A small camera drone has its power button, status light and satellite antenna on a board in the nose. This part closes the nose over them. 20,000 are needed a year.

Datum: the body's level rim, under the button's centre; y points rearward, z up.

- The rim's outer edge lies at x ±18.6, with its front at y −27.4; the rim is about 1 mm wide. The body's wall rises behind it at y 22.
- The board's top is at z −1.6. Two 1.6 mm thread-forming screws come up through body and board at x ±12, y −5.5, and end at z 2.4. They must clamp the board too.
- The antenna, 10 × 10 mm, is centred at y 11 and reaches z 2.4. It must receive through the part.
- The button is 9.5 mm across and slides along z.
- A light strip 25.9 mm wide fills the front edge, forward of y −23.8.
- Nothing may rise above z 6.

The antenna rules out metal, so the cover is a PC-ABS moulding. It is a shallow dome 4.8 mm high with a 1.2 mm roof, which leaves 1.2 mm over the antenna. Its sides slope inward all the way up, so it leaves a plain two-plate mould without slides.

Two bosses, 3.6 mm across at their tips, reach 1.6 mm below the rim and land on the board. The screws then pull body, board and cover together, and the board needs no fasteners of its own there. The 1.3 mm pilot holes are 4.6 mm deep and take 4 mm of screw without breaking through the roof.

The button's hole is 9.8 mm, which leaves 0.15 mm all round. A notch 26 mm wide takes the light strip. Slanting grooves 0.12 mm deep cross the crown.

CAD program (build123d, mm):

```python
"""Nose cover. The origin lies 97.5 mm behind the brief's datum and 43.2 mm below it; the axes point the same ways."""

import functools
import math
from build123d import *

def both_sides(points):
    return [(way * x, y) for x, y in points for way in (1, -1)]


DRAFT = 1
PILOT = 1.3
BOSS = 3.6
PILOT_DEPTH = 5.6
TOP_Z = 48
NOSE_Z = 43.2
NOSE = [(NOSE_Z, 18.7, -125, -75.8, 10, 8), (45, 18.2, -123.5, -76, 10, 8), (46.6, 17, -119.8, -76.8, 9.5, 7.5), (47.6, 15, -112.5, -78.3, 9, 6.5), (TOP_Z, 12.5, -104, -80.5, 8, 5)]  # Z, half width, front, rear, their radii
NOSE_ROOM = [(43, 17.6, -123.6, -76.9, 9, 7), (44.4, 17.1, -122.3, -77.1, 9, 7), (45.6, 16, -118.8, -77.8, 8.5, 6.5), (46.5, 14.4, -112, -78.9, 8.5, 6), (46.8, 12.3, -104, -80.8, 8, 5)]
GRAIN_PITCH, GRAIN_W, GRAIN_DEPTH = 1.6, 0.6, 0.12  # the slanting grooves on the nose cover
BUTTON_Y = -97.5
BUTTON_D = 9.5
STRIP_HALF = 13
STRIP_Y = -121.3
THIN_BOARD = 0.8
NOSE_SCREWS = both_sides([(12, -103)])
NOSE_BOARD_Z = 40.8


def rise(angle):
    return math.tan(math.radians(angle))


def block(x, y, z):
    """A box between pairs of coordinates."""
    return Solid.make_box(abs(x[1] - x[0]), abs(y[1] - y[0]), abs(z[1] - z[0]), Plane((min(x), min(y), min(z))))


def peg(at, root, tip, d, draft=DRAFT):
    """A boss, or the core pin of a hole, along Z: d across at its tip, and wider toward its root by the draft."""
    high = abs(tip - root)
    on = Plane((*at, root), z_dir=(0, 0, tip - root))
    return Solid.make_cone(d / 2 + high * rise(draft), d / 2, high, on) if draft else Solid.make_cylinder(d / 2, high, on)


def plan(x, y, z, radii=(0, 0)):
    """A level rectangle with corner radii at its front and its rear."""
    with BuildSketch() as outline:
        with Locations((sum(x) / 2, sum(y) / 2)):
            Rectangle(abs(x[1] - x[0]), abs(y[1] - y[0]))
        for end, radius in zip((0, -1), radii):
            if radius > 0:
                fillet(outline.vertices().group_by(Axis.Y)[end], radius)
    return outline.face().moved(Pos(0, 0, z)).outer_wire()


def pilot(at, mouth, end, d=PILOT):
    """The core pin of a screw's hole along Z, with a lead-in at its mouth."""
    return peg(at, mouth, end, d, 0) + peg(at, mouth, mouth + math.copysign(0.3, end - mouth), d - 0.02, 40)


def dish(rows):
    return Solid.make_loft([plan((-half, half), (front, rear), z, radii) for z, half, front, rear, *radii in rows])


def strip_notch(less=0):
    return block((less - STRIP_HALF, STRIP_HALF - less), (-130, STRIP_Y - less), (NOSE_Z - 1, TOP_Z))


def nose_grain():
    """The fine grooves that slant across the crown of the nose cover."""
    with BuildPart() as grooves:
        with BuildSketch(Plane.XY.offset(NOSE[1][0] + 0.5)):
            with Locations(Pos(0, BUTTON_Y - 3) * Rot(0, 0, -45)), GridLocations(GRAIN_PITCH, 0, 29, 1):
                Rectangle(GRAIN_W, 70)
        extrude(amount=5)
        add(dish(NOSE).moved(Pos(0, 0, -GRAIN_DEPTH)), mode=Mode.SUBTRACT)
    return grooves.part


@functools.cache
def make_nose_cover():
    with BuildPart() as cover:
        add(dish(NOSE))
        add(nose_grain(), mode=Mode.SUBTRACT)
        add(dish(NOSE_ROOM), mode=Mode.SUBTRACT)
        add([peg(at, TOP_Z - 1, NOSE_BOARD_Z + THIN_BOARD, BOSS) for at in NOSE_SCREWS])
        add([pilot(at, NOSE_BOARD_Z + THIN_BOARD, NOSE_BOARD_Z + PILOT_DEPTH - 0.2) for at in NOSE_SCREWS], mode=Mode.SUBTRACT)
        add([strip_notch(), peg((0, BUTTON_Y), NOSE_Z, TOP_Z + 1, BUTTON_D + 0.3, 0)], mode=Mode.SUBTRACT)
    return cover.part


result = make_nose_cover()
```
